Three suction cups on a gripper share one vacuum line. A small distributor on the gripper's 5 mm bracket must join three 6 mm hoses. Positions are from the centre of an 18 mm hole in the bracket: x across, y forward.

- Two hoses arrive along x, one from each side, with their axes 12 mm above the bracket. The third comes from below through the hole.
- All fittings have G1/8 threads, 6 mm long. The lower one has a 13 mm hexagon.
- The bracket has M3 threads at (±18, −11).
- Free room runs from y −30 to 22. The gripped part comes 51 mm above the bracket, less when the cups are pressed in.
- Working vacuum is 0.7 bar; the gripper moves at up to 1 m/s near hot mouldings.
- 80 a year.

Three ports on two crossing axes make a plain drilled block. I mill it from 6061-T6, 52 × 28 × 20 mm, and tap the ports in a jig.

One 8.8 mm hole runs right through along x, 12 mm above the bracket. It is both the gallery and the tapping drill for the two end ports. The third port is drilled up from below until it breaks into the gallery, so no plug is needed. Each thread is 8 mm deep for fittings of 6 mm.

The block is set 3 mm back from the ports' line. That leaves room behind the gallery for the two M3 screws, with 4.4 mm of metal between their holes and the end threads. Above the end threads 3 mm remains, ample for vacuum.

At 20 mm high the block stays 31 mm below the part before the cups are pressed in. The lower fitting's hexagon, 15 mm over its corners, turns freely in the bracket's hole.

The model, in CadQuery:

```python
"""Manifold."""

import math
import cadquery as cq

BOTH = (1, -1)
CLEARANCE = {3: 3.4, 4: 4.5, 5: 5.5, 6: 6.6, 8: 9}
G18 = 9.73
G18_PITCH = 0.907
DRILL_POINT = 118
MANIFOLD = (52, 28, 20)
MANIFOLD_SCREW = (18, -11)
GALLERY_D = 8.8
PORT_DEPTH = 8


def point_length(d):
    return d / 2 / math.tan(math.radians(DRILL_POINT / 2))


GALLERY_Z = 12

body = (
    cq.Workplane("XY")
    .center(0, -3)
    .rect(*MANIFOLD[:2])
    .extrude(MANIFOLD[2])
    .edges("|Z")
    .fillet(2)
)

# Gallery from end to end, with a threaded port at each end
gallery = (
    cq.Workplane("YZ")
    .center(0, GALLERY_Z)
    .circle(GALLERY_D / 2)
    .extrude(MANIFOLD[0] / 2, both=True)
)
body = body.cut(gallery)
for s in BOTH:
    port = (
        cq.Workplane("YZ", origin=(s * MANIFOLD[0] / 2, 0, GALLERY_Z))
        .circle(G18 / 2)
        .extrude(-s * PORT_DEPTH)
    )
    body = body.cut(port)

# Threaded port from below, with its tap drill running into the gallery
pilot_d = round(G18 - G18_PITCH + 0.01, 1)
pilot_depth = PORT_DEPTH + 3 * G18_PITCH
bottom_port = (
    cq.Workplane("XZ")
    .polyline([
        (0, 0),
        (G18 / 2, 0),
        (G18 / 2, PORT_DEPTH),
        (pilot_d / 2, PORT_DEPTH),
        (pilot_d / 2, pilot_depth),
        (0, pilot_depth + point_length(pilot_d)),
    ])
    .close()
    .revolve(360, (0, 0), (0, 1))
)
body = body.cut(bottom_port)

# Clearance holes for the M3 screws
screws = (
    cq.Workplane("XY")
    .pushPoints([(s * MANIFOLD_SCREW[0], MANIFOLD_SCREW[1]) for s in BOTH])
    .circle(CLEARANCE[3] / 2)
    .extrude(MANIFOLD[2])
)
result = body.cut(screws)
```
